The front caster of a robot vacuum swivels on this stem. Users pull the caster out by hand to clear hair and push it back in, without tools.

Heights are from the underside of the caster bowl's top wall. The stem comes up through that wall and is fast in the bowl: its bore is 4.92 mm from 3 to 6, and widens below that to 4.98 and a chamfered mouth at 0. From 6 to 19 the stem turns in a socket in the chassis, which narrows from 5.5 mm at its mouth to 5.2. There two springy fingers end in a lip, 4.3 mm across, between 19 and 21; the lip is what holds the caster in. Its lower edge is bevelled over 0.9 mm of height, out to 5.2 mm across, and its upper edge by 0.5 mm at 45 degrees, so that the caster slips in and a firm pull spreads the fingers again. A circuit board lies at 27.

The floor is 28 mm below the datum. In a hard turn or against a sill the caster may see half the robot's weight, 16 N, sideways at the floor. The caster's own weight hangs on the stem when the robot is lifted. We need 200,000 a year.

Side load settles the material: 16 N at 34 mm below the socket's mouth is 544 N mm, which bends a 5 mm stem with 44 MPa. Steel takes that easily. At 200,000 a year the stem is cold headed from wire, with the groove rolled in, and zinc plated.

The 5 mm shank is a 0.08 mm press in the bowl and turns with 0.2 to 0.5 mm of play in the socket, so one diameter serves both. A head 8 mm across and 1.6 thick lies under the bowl's wall, and stops the stem from pulling up through it.

The groove, 4.1 mm across, spans 19 to 21 mm, where the fingers' lip drops in with 0.2 mm of play and still lets the stem turn. Above it the stem runs on for 1.5 mm and then tapers to 3.7 mm at its tip, so it spreads the fingers as the caster is pushed in. It ends at 24 mm, clear of the board.

The part in FreeCAD (millimetres):

```python
"""Caster stem. Here z is the height above the floor, so the brief's datum lies at z = 28; the fork is the caster's bowl."""

import FreeCAD as App
import Part
from FreeCAD import Vector

WALL = 2
FORK_Z = (14, 30)
STEM_D, STEM_NECK_D, STEM_NECK_Z, STEM_TOP = 5, 4.1, (47, 49), 52  # the stem is fast in the fork, and turns in the chassis's socket


def turned(points):
    """Revolves a profile of (radius, z) about an upright axis."""
    corners = [Vector(r, 0, z) for r, z in points]
    profile = Part.Face(Part.makePolygon(corners + corners[:1]))
    return profile.revolve(Vector(0, 0, 0), Vector(0, 0, 1), 360)


def stem_profile():
    """The caster's stem as (radius, z): head, shank, the groove that snaps into the chassis, and a cone."""
    r, neck, under = STEM_D / 2, STEM_NECK_D / 2, FORK_Z[1] - WALL
    groove = [(r, STEM_NECK_Z[0]), (neck, STEM_NECK_Z[0]), (neck, STEM_NECK_Z[1]), (r, STEM_NECK_Z[1])]
    return [(0, under - 1.6), (3.7, under - 1.6), (4, under - 1.3), (4, under), (r, under), *groove, (r, STEM_TOP - 1.5), (neck - 0.2, STEM_TOP), (0, STEM_TOP)]


result = turned(stem_profile())
Part.show(result)
```
